- Outer half of a toy robot's left leg, one rigid link from hip to ankle. Datum: hip axis; x back, y up, z outward from the seam with the inner half.
- Hip: fixed trunnion 8 mm to z = 4, then a 4.5 mm spigot to 8.2, ending in a screw with an 8 mm washer. A spring, 6 x 2.9 mm, sits under the washer. The leg swings ±10 degrees.
- Link eye, 2.4 mm thick, on a pin at x = -8.5, z = 0: keep it on.
- Foot: 4.6 mm hole at y = -49; flank at z = 19.6. It turns ±10 degrees.
- Inner half: screws from inside at x/y -15.2/-28 and 13.6/-27.4, meeting at z = -3; a pilot hole at -14/4.6.
- Trim: 11 mm hip cap, 15 mm ankle disc, knee plate.
- Two motor leads run inside.
- Load: 67 N down at the ankle, shared with the inner half.
- 100,000 a year.

The leg is a hollow shell split down its middle, which gives the leads and the link a covered path. Moulded ABS with walls of about 1.7 mm does this, and both faces draw along the hip axis. The wall is 1.3 mm at the knee, which is set in for its plate, and 2.7 mm under the raised band at the shin's front edge.

At the hip, an 8.2 mm bore runs on the trunnion. The spring sits in a 6.4 mm pocket and presses the leg inward on the trunnion's end. The pocket's rim stands 0.2 mm below the washer, so an outward pull goes to the screw and not to the spring.

A rib stops 0.15 mm from the link's eye and keeps it on its pin.

A hollow 4.4 mm peg enters the foot. Its half of the pull, even at its tip, gives 34 N x 4.8 mm / 8 mm³ = 20 MPa. The face round it stands 0.2 mm clear of the foot.

Two bosses reach past the seam to the inner screws, and a third screw passes through from outside beside the hip. Pads and holes locate the trim.

CAD program (CadQuery, mm):

```python
"""Left outer leg."""

import math
import cadquery as cq

DRAFT = 0.7  # degrees on ribs, bosses and pockets
RIB = 1.3
PLAY = 0.1
PEG = 1.8
FAR = 50  # clear of every piece
PILOT = 1.9
PASS = 2.5
BOSS = 4.6
LEG = 49
LINK_X = -8.5  # the parallel link runs this far ahead of hip and ankle
THIGH = [(0, 8.7), (7, 7.8), (12.3, 4.8), (14.4, -1), (12.8, -7), (7, -10), (0, -10.6)]
THIGH_OUT, LEG_WALL = 10.8, 1.7
SHIN_TOP, SHIN_STEP = -3, 4
SHIN = [(13.3, 9.3), (14.5, 10), (15.2, 10.4), (15.8, 10.8), (16.7, 12.6), (18.1, 14.6), (19.7, 16.3), (21.2, 17.9),
        (22.4, 19.6), (23.3, 21.2), (23.9, 22.3), (24.2, 22.8), (24.3, 23), (24.3, 23), (24.3, 23)]  # half depth, outward
KNEE_Y, KNEE_STEP, BAND_PROUD = -18.6, 0.5, 0.9
SKIRT = [(-32, 20, 0), (-32, -30.5, 0), (-20, -32.9, 8), (-12.3, -39.7, 12), (-10, -58.4, 5), (9.6, -58.4, 7), (12.8, -38, 12), (20.4, -30.3, 8), (32, -28, 0), (32, 20, 0)]
SKIRT_BAND = [(-35, -20, 0), (-20.8, -20, 0), (-16.2, -27, 10), (-8.8, -37, 14), (-8.6, -62, 0), (-35, -62, 0)]
CREST, CREST_WIDE = [(-17.2, 1.4, 2.8), (-17.2, 7.7, 3), (-4, 8.3, 0), (-4, 1.4, 0)], 2.4  # rib along the seam, over the thigh screw
SHIN_PIP, SHIN_PIP_OUT = 2.6, 15.6  # pip over the front screw
SHIN_PLATE = [(-3.5, -22.5, 1), (3, -22.5, 1), (5.5, -38, 1), (-6.5, -36.5, 1)]
KNEE_PEGS = [(-5, -14), (3, -14.5)]
HIP_BOSS, HIP_BOSS_D, HIP_BOSS_OUT, SHIN_SCREWS, SHIN_JOINT = (-14, 4.6), 5.2, 8, [(-15.2, -28), (13.6, -27.4)], -3
HIP_CAP_D = 11
ANKLE_DISC_D = 15
ANKLE_PAD = 23.7
TRUNNION, TRUNNION_END, SPIGOT, HIP_SEAT, HIP_WELL = 8, 4, 4.5, 5.3, 8.8
HIP_SPRING = (6, 0.45, 2.9)  # outside diameter, wire and fitted length
HIP_HEAD = HIP_SEAT + HIP_SPRING[2]
LINK_THICK = 2.4
LINK_TOP = 0
LINK_KEEPER = LINK_THICK / 2 + 0.15  # from an eye's middle to the rib that keeps it on
ANKLE_PIN, ANKLE_PIN_END, ANKLE_FACE = 4.4, 15, 19.8


def both(points):
    """An outline that is symmetric about Y, from its right half."""
    return [*points, *((-p[0], *p[1:]) for p in reversed(points) if p[0])]


def smooth(points, inset=0):
    """A smooth closed curve through clockwise points (x, y), moved inward by inset."""
    spots = [cq.Vector(x, y, 0) for x, y in points]
    tangent = (spots[1] - spots[-1]).normalized()
    curve = cq.Edge.makeSpline([*spots, spots[0]], tangents=[tangent, tangent], scale=False)
    moved = []
    for k in range(40):
        way = curve.tangentAt(k / 40)
        moved.append(curve.positionAt(k / 40) + cq.Vector(way.y, -way.x, 0) * inset)
    return cq.Edge.makeSpline(moved, periodic=True, parameters=list(range(41)))


def contour(plane, points, inset=0):
    """A closed polygon with corners (x, y, radius) drawn on a workplane, moved inward by inset."""
    turn = math.copysign(1, sum(a[0] * b[1] - a[1] * b[0] for a, b in zip(points, [*points[1:], points[0]])))
    spots = [cq.Vector(p[0], p[1], 0) for p in points]
    corners = []
    for k, spot in enumerate(spots):
        a, b = (spot - spots[k - 1]).normalized(), (spots[(k + 1) % len(spots)] - spot).normalized()
        inward = cq.Vector(-a.y - b.y, a.x + b.x, 0) * turn
        tip, bend = spot + inward * (inset / (1 + a.dot(b))), math.acos(a.dot(b))
        radius = (*points[k], 0)[2]
        if radius:
            radius = max(radius - inset * math.copysign(1, a.cross(b).z * turn), 0.1)
        run = radius * math.tan(bend / 2)
        middle = tip + (b - a).normalized() * (radius * (1 / math.cos(bend / 2) - 1))
        corners.append((radius, tip - a * run, middle, tip + b * run))
    last = corners[-1][3]
    outline = plane.moveTo(last.x, last.y)
    for radius, start, middle, end in corners:
        outline = outline.lineTo(start.x, start.y)
        if radius:
            outline = outline.threePointArc((middle.x, middle.y), (end.x, end.y))
    return outline.close()


def pad(points, z0, z1, draft=0):
    """An outline extruded from z0 to z1, growing by the draft."""
    base = contour(cq.Workplane("XY", origin=(0, 0, z0)), points)
    if not draft:
        return base.extrude(z1 - z0)
    end = contour(cq.Workplane("XY", origin=(0, 0, z1)), points, -abs(z1 - z0) * math.tan(math.radians(draft)))
    return cq.Workplane(obj=cq.Solid.makeLoft([base.val(), end.val()], True))


def rib(x0, x1, y0, y1, z0, z1, draft=DRAFT):
    """A bar that has its size at z0 and grows toward z1."""
    return pad([(x0, y0), (x1, y0), (x1, y1), (x0, y1)], z0, z1, draft)


def post(x, y, d, z0, z1, draft=DRAFT):
    """A round post that has its diameter at z0 and grows toward z1."""
    plane, long = cq.Plane(origin=(x, y, z0), xDir=(0.6, 0.8, 0), normal=(0, 0, z1 - z0)), abs(z1 - z0)
    cone = cq.Solid.makeCone(d / 2, d / 2 + long * math.tan(math.radians(draft)), long)
    return cq.Workplane(obj=cone.moved(plane.location))


def turned(points, x=0, y=0):
    """A polygon of (radius, height, corner) turned about the upright axis at x, y."""
    return contour(cq.Workplane("XZ", origin=(x, y, 0)), points).revolve(360, (0, 0, 0), (0, 1, 0))


def dome(points, high, power, centre, inset=0, past=0):
    """A pillow over a smooth outline, lofted through copies that shrink toward the centre; power 2 is elliptic, 4 nearly flat. It starts past the parting."""
    base, high = smooth(points, inset), high - inset
    rim = [base.positionAt((k + 0.5) / 40) - cq.Vector(*centre, 0) for k in range(40)]
    reach = sum(p.Length for p in rim) / len(rim)
    turns = [math.acos(0.08 ** (power / 2)) * (k / 400) ** 2 for k in range(401)]
    rise = [math.sin(t) ** (2 / power) * (high + past) - past for t in turns]
    fine = [(math.cos(t) ** (2 / power) * (1 - 0.035 * z / reach), z) for t, z in zip(turns, rise)]  # leans in 2 degrees at the parting
    run = [0]
    for a, b in zip(fine, fine[1:]):
        run.append(run[-1] + math.hypot((b[0] - a[0]) * reach, b[1] - a[1]))
    rows = [fine[min(range(401), key=lambda i: abs(run[i] - run[-1] * k / 11))] for k in range(12)]
    sections = []
    for size, z in rows:
        ring = [p * size + cq.Vector(*centre, z) for p in rim]
        sections.append(cq.Wire.assembleEdges([cq.Edge.makeSpline(ring, periodic=True, parameters=list(range(41)))]))
    return cq.Workplane(obj=cq.Solid.makeLoft(sections))


def boss(x, y, joint, root):
    """A screw boss with its pilot hole, which narrows from its mouth, from the joint face to its root in the wall."""
    return post(x, y, BOSS, joint, root).cut(post(x, y, PILOT, joint - 0.5, root + 1, -0.6))


def thigh(inset=0, past=0):
    return dome(both(THIGH), THIGH_OUT, 3.3, (0, -0.9), inset, past)


def shin(inset=0, past=0):
    """Knee and flared shin: a loft through full, nearly square half sections."""
    sections = []
    for k, sizes in enumerate(SHIN):
        above, below = SHIN[max(k - 1, 0)], SHIN[min(k + 1, len(SHIN) - 1)]
        deep, wide = (size - inset * math.hypot(1, (b - a) / (2 * SHIN_STEP)) for size, a, b in zip(sizes, above, below))
        y, points = SHIN_TOP - k * SHIN_STEP, []
        for step in range(15):
            c, s = math.cos(step * math.pi / 14), math.sin(step * math.pi / 14)
            reach = (abs(c) ** 2.8 + abs(s) ** 2.8) ** (-1 / 2.8)
            z = (wide + past) * s * reach - past
            points.append(cq.Vector((deep - 0.03 * z) * c * reach, y, z))
        sections.append(cq.Wire.assembleEdges([
            cq.Edge.makeSpline(points, parameters=list(range(15))),
            cq.Edge.makeLine(points[-1], points[0]),
        ]))
    return cq.Workplane(obj=cq.Solid.makeLoft(sections))


# outer skin
leg = (
    shin(KNEE_STEP)
    .union(shin().intersect(rib(-FAR, FAR, KNEE_Y, -FAR - 20, -1, 30, -1)))
    .union(shin(-BAND_PROUD).intersect(pad(SKIRT_BAND, -1, 30, -1)))
    .union(thigh())
    .union(turned([(0, ANKLE_PAD - 3), (ANKLE_DISC_D / 2 + 1.6, ANKLE_PAD - 3), (ANKLE_DISC_D / 2 + 0.5, ANKLE_PAD, 0.6), (0, ANKLE_PAD)], 0, -LEG))
    .union(shin(-0.8).intersect(pad(SHIN_PLATE, 5, 30)))
    .union(post(0, 0, HIP_CAP_D + 0.6, THIGH_OUT + 0.2, 5))
    .union(turned([(0, 8), (SHIN_PIP / 2 + 0.2, 8), (SHIN_PIP / 2, SHIN_PIP_OUT, 1), (0, SHIN_PIP_OUT)], *SHIN_SCREWS[0]))
    .union(post(*HIP_BOSS, HIP_BOSS_D, HIP_BOSS_OUT, 0))
    .union(pad(CREST, CREST_WIDE / 2, 0, DRAFT))
)

# the shell's room, less the bosses and ribs that stand in it
bosses = [boss(x, y, SHIN_JOINT, FAR) for x, y in SHIN_SCREWS]
keeper = rib(2 * LINK_X, -HIP_WELL / 2 - 0.6, -RIB / 2, RIB / 2, LINK_TOP + LINK_KEEPER, 20)  # holds the link's eye on its pin
room = (
    thigh(LEG_WALL, 1)
    .union(shin(LEG_WALL + 0.1, 1))
    .cut(post(*HIP_BOSS, HIP_BOSS_D + 0.6, -2, 20))
    .cut(post(0, -LEG, ANKLE_PIN + 3, ANKLE_FACE, 30))
)
for b in bosses:
    room = room.cut(b)
room = room.cut(post(0, 0, HIP_WELL + 2.4, LINK_TOP + LINK_KEEPER + PLAY, 20)).cut(keeper)

leg = leg.cut(room).intersect(pad(SKIRT, -1, 30, -DRAFT))

# ankle pin
leg = leg.union(turned([
    (0, ANKLE_PIN_END), (ANKLE_PIN / 2 - 0.4, ANKLE_PIN_END), (ANKLE_PIN / 2 - 0.045, ANKLE_PIN_END + 0.4),
    (ANKLE_PIN / 2 + 0.01, ANKLE_FACE + 0.5), (0, ANKLE_FACE + 0.5),
], 0, -LEG))

# the screw bosses reach past the parting
below = cq.Workplane("XY", origin=(0, 0, -FAR)).box(4 * FAR, 4 * FAR, FAR, centered=(True, True, False))
for b in bosses:
    leg = leg.union(b.intersect(below))

# hip bearing
pocket, ledge = HIP_SPRING[0] / 2 + 0.2, HIP_HEAD - 0.2  # the spring's pocket; its rim meets the screw's washer when the leg is pulled outward
leg = leg.cut(turned([
    (0, 0), (TRUNNION / 2 + 0.9, 0), (TRUNNION / 2 + PLAY, 1.9), (TRUNNION / 2 + PLAY, TRUNNION_END),
    (SPIGOT / 2 + 0.2, TRUNNION_END), (SPIGOT / 2 + 0.2, HIP_SEAT), (pocket, HIP_SEAT),
    (pocket, ledge), (HIP_WELL / 2, ledge), (HIP_WELL / 2 + 0.14, 20), (0, 20),
]))

# screw and peg holes
result = (
    leg
    .cut(post(*HIP_BOSS, PASS, -1, 12, 0.6))
    .cut(post(0, -LEG, PEG + PLAY / 2, ANKLE_PAD + 1, 0, 0.6))
    .cut(cq.Workplane("XY").pushPoints(KNEE_PEGS).circle((PEG + PLAY) / 2).extrude(FAR))
)
```
